Beam and track for the upper axis of an XY stage. Datum: middle of the underside, z up.

- Two 8 mm steel guide rods lie along it at y ±16.5, z 34.5. The carriage's rollers run on their outer sides, and reach in to y ±19 and down to z 29.5. The heads of the rollers' studs reach down to z 26 outside y ±24.2.
- A 102 mm long carriage needs at least 297 mm of travel between 7 mm buffers. Its body reaches down to z 30 outside y ±21.2.
- A 20 mm belt runs at z 37.4 to 39.8. Its clamp, 22.7 mm wide with its lower edges bevelled 1.6 mm, reaches down to z 35.8. From z 41.6 up the clamp is 36 mm wide. The belt returns at z 14.2 to 16.6.
- End housings: four M4 screws at y ±7, z 9 and 30, reaching 9 mm in.
- Below: a tenon 15.92 mm wide and 1.7 mm high on the centre line, and M5 screws at y ±15 into loose nuts, 8 x 5 mm in section.
- Load: 5 kg, up to 56.5 mm beyond the supports. At one end a 1.1 kg motor hangs 128 mm beyond them, and the 5 kg reaches 41.5 mm. Belt 150 N a strand.
- Indoors; 150 a year.

Rod seats, belt channel, nut slots and screw holes all run lengthwise, so one extrusion in 6063-T6 gives them together. The bending load is small, 49 N x 41.5 mm + 11 N x 128 mm = 3.4 N m at the motor's end, and 1.5 mm walls are enough for a section 45 mm wide and 41 mm high.

The rod seats wrap past the rod's centre: their mouths are 7.6 mm wide, so an 8 mm rod can't leave sideways. The program shows them finished: they are extruded 8.3 mm wide, so that the rods slide in, and their lips are then rolled onto the rods. Above z 28 the head narrows to 35.6 mm, which leaves the carriage's body 2 mm and its rollers 1.5 mm over the ledge. The trough is 23.6 mm wide with its floor at 34.8, so the belt clamp clears it by 0.45 mm a side and 1 mm below.

The four screw ports are C-shaped and open into the hollow, so that the die needs one mandrel only. They are tapped 11.5 mm deep for the 9 mm of screw. Underneath are two T-slots and a groove 16 mm wide and 2 mm deep. The groove leaves the tenon 0.08 mm of play, closer than an extrusion holds, so it is extruded narrower and milled to 16 ±0.025 mm. At 450 mm long, the rail leaves 334 mm of travel.

CAD program (FreeCAD, mm):

```python
"""Cross rail."""

import math
import FreeCAD as App
import Part
from FreeCAD import Vector

CROSS_L = 450
PITCH = {3: 0.5, 4: 0.7, 5: 0.8, 6: 1.0}
RAIL_W, RAIL_H = 45, 41
HEAD_W, LEDGE_Z = 35.6, 28
FLANK_GROOVE = (24, 26.3, 1.5)  # from, to, depth
TROUGH_W, TROUGH_KNEE = 23.6, 37.2
TROUGH_FLOOR_W, TROUGH_Z = 19.6, 34.8
RAIL_WALL = 1.5
SLOT_Y, SLOT_MOUTH, SLOT_W, SLOT_LIP, SLOT_H = 15, 5.6, 8.6, 2, 8  # T-slots underneath
PORTS = [(y, z) for z in (9, 30) for y in (-7, 7)]  # M4 screw ports
PORT_BOSS_D, PORT_THREAD, PORT_BLEND = 7.4, 11.5, 0.8
PORT_MOUTH, PORT_WAYS, PORT_LIP_R = 60, (30, 150, -60, -120), 0.4  # each port opens into the hollow, so that the die has one mandrel
TRACK_W, TRACK_DEPTH = 16, 2  # the groove underneath that takes the tenon
ROD_D, ROD_Y, ROD_Z = 8, 16.5, 34.5


def mirrored(half):
    return half + [(-u, *rest) for u, *rest in reversed(half)]


def outline(corners):
    """A face with those corners, each rounded by its radius."""
    points = [Vector(c[0], c[1], 0) for c in corners]
    rounds = []
    for i, (u, v, *radius) in enumerate(corners):
        p = points[i]
        if not radius or not radius[0]:
            rounds.append((p, None, p))
            continue
        r = radius[0]
        back = (points[i - 1] - p).normalize()
        ahead = (points[(i + 1) % len(points)] - p).normalize()
        half = back.getAngle(ahead) / 2
        run = r / math.tan(half)
        middle = p + (back + ahead).normalize() * (r / math.sin(half) - r)
        rounds.append((p + back * run, middle, p + ahead * run))
    edges = []
    for i, (start, middle, end) in enumerate(rounds):
        edges.append(Part.LineSegment(rounds[i - 1][2], start).toShape())
        if middle is not None:
            edges.append(Part.Arc(start, middle, end).toShape())
    return Part.Face(Part.Wire(edges))


def bar(face, length):
    """The face drawn out to that length, half of it each way."""
    return face.translated(Vector(0, 0, -length / 2)).extrude(Vector(0, 0, length))


def rod(d, y, z, length):
    return Part.makeCylinder(d / 2, length, Vector(y, z, -length / 2))


def screw_port(length):
    """A port about the z axis, its mouth towards +x, drilled for the thread at both ends."""
    boss, core = PORT_BOSS_D / 2, (4 - PITCH[4]) / 2
    flare = boss * math.tan(math.radians(PORT_MOUTH / 2))
    mouth = outline([(0, 0), (boss, -flare), (PORT_BOSS_D, 0), (boss, flare)])
    port = rod(2 * boss, 0, 0, length).cut(rod(2 * core, 0, 0, length)).cut(bar(mouth, length))
    port = port.makeFillet(PORT_LIP_R, [e for e in port.Edges if abs(e.Length - length) < 0.001])
    for z in (-length / 2, length / 2 - PORT_THREAD):
        port = port.cut(Part.makeCylinder(4 / 2, PORT_THREAD, Vector(0, 0, z)))
    return port


def rail(length, track=TRACK_W):
    """The rail along z, its section in XY."""
    side, head = RAIL_W / 2, HEAD_W / 2
    low, high, deep = FLANK_GROOVE
    t_slot = mirrored([(-SLOT_MOUTH / 2, 0, 0.4), (-SLOT_MOUTH / 2, SLOT_LIP, 0.4), (-SLOT_W / 2, SLOT_LIP, 0.3), (-SLOT_W / 2, SLOT_H, 0.8)])
    skin = [(track / 2, TRACK_DEPTH), (track / 2, 0), *((SLOT_Y + y, z, r) for y, z, r in t_slot), (side, 0, 3), (side, low, 1),
            (side - deep, low, 0.4), (side - deep, high, 0.4), (side, high, 0.5), (side, LEDGE_Z, 1), (head, LEDGE_Z, 0.6), (head, RAIL_H, 1.5),
            (TROUGH_W / 2, RAIL_H, 0.6), (TROUGH_W / 2, TROUGH_KNEE, 1), (TROUGH_FLOOR_W / 2, TROUGH_Z, 1)]
    slot_wall, slot_roof = SLOT_Y - SLOT_W / 2 - RAIL_WALL, SLOT_H + RAIL_WALL
    under_rod = ROD_Z - ROD_D / 2 - RAIL_WALL
    hollow = [(slot_wall, TRACK_DEPTH + RAIL_WALL, 1), (slot_wall, slot_roof), (side - RAIL_WALL, slot_roof, 1), (side - RAIL_WALL, low - RAIL_WALL - deep, 1),
              (side - deep - RAIL_WALL, low - RAIL_WALL, 1), (side - deep - RAIL_WALL, LEDGE_Z - RAIL_WALL, 1), (head - RAIL_WALL, LEDGE_Z - RAIL_WALL, 1.5),
              (head - RAIL_WALL, under_rod, 0.8), (PORTS[-1][0], under_rod), (PORTS[-1][0], TROUGH_Z - RAIL_WALL)]
    boss, core = PORT_BOSS_D / 2, (4 - PITCH[4]) / 2

    body = bar(outline(mirrored(skin)), length)
    body = body.cut(bar(outline(mirrored(hollow)), length))  # the belt's way back
    for y, z in PORTS:
        body = body.cut(rod(boss + core, y, z, length))
    port = screw_port(length)
    ports = [port.transformed(App.Placement(Vector(y, z, 0), App.Rotation(Vector(0, 0, 1), way)).toMatrix())
             for (y, z), way in zip(PORTS, PORT_WAYS)]
    body = body.fuse(ports).removeSplitter()

    # blend each boss into the walls, but leave its lips
    lips = [e.CenterOfMass for p in ports for e in p.Edges]
    on_boss = [e for e in body.Edges
               if any(abs(e.CenterOfMass.distanceToPoint(Vector(y, z, 0)) - boss) < 0.001 for y, z in PORTS)
               and abs(e.Length - length) < 0.001]
    body = body.makeFillet(PORT_BLEND, [e for e in on_boss if min(e.CenterOfMass.distanceToPoint(lip) for lip in lips) > 0.001])

    seat = rod(ROD_D, ROD_Y, ROD_Z, length)
    return body.cut(seat).cut(seat.mirror(Vector(0, 0, 0), Vector(1, 0, 0)))


length = CROSS_L

# section x to Y, section y to Z, length along X
piece = rail(length).rotated(Vector(0, 0, 0), Vector(1, 1, 1), 120)

result = piece
Part.show(result)
```
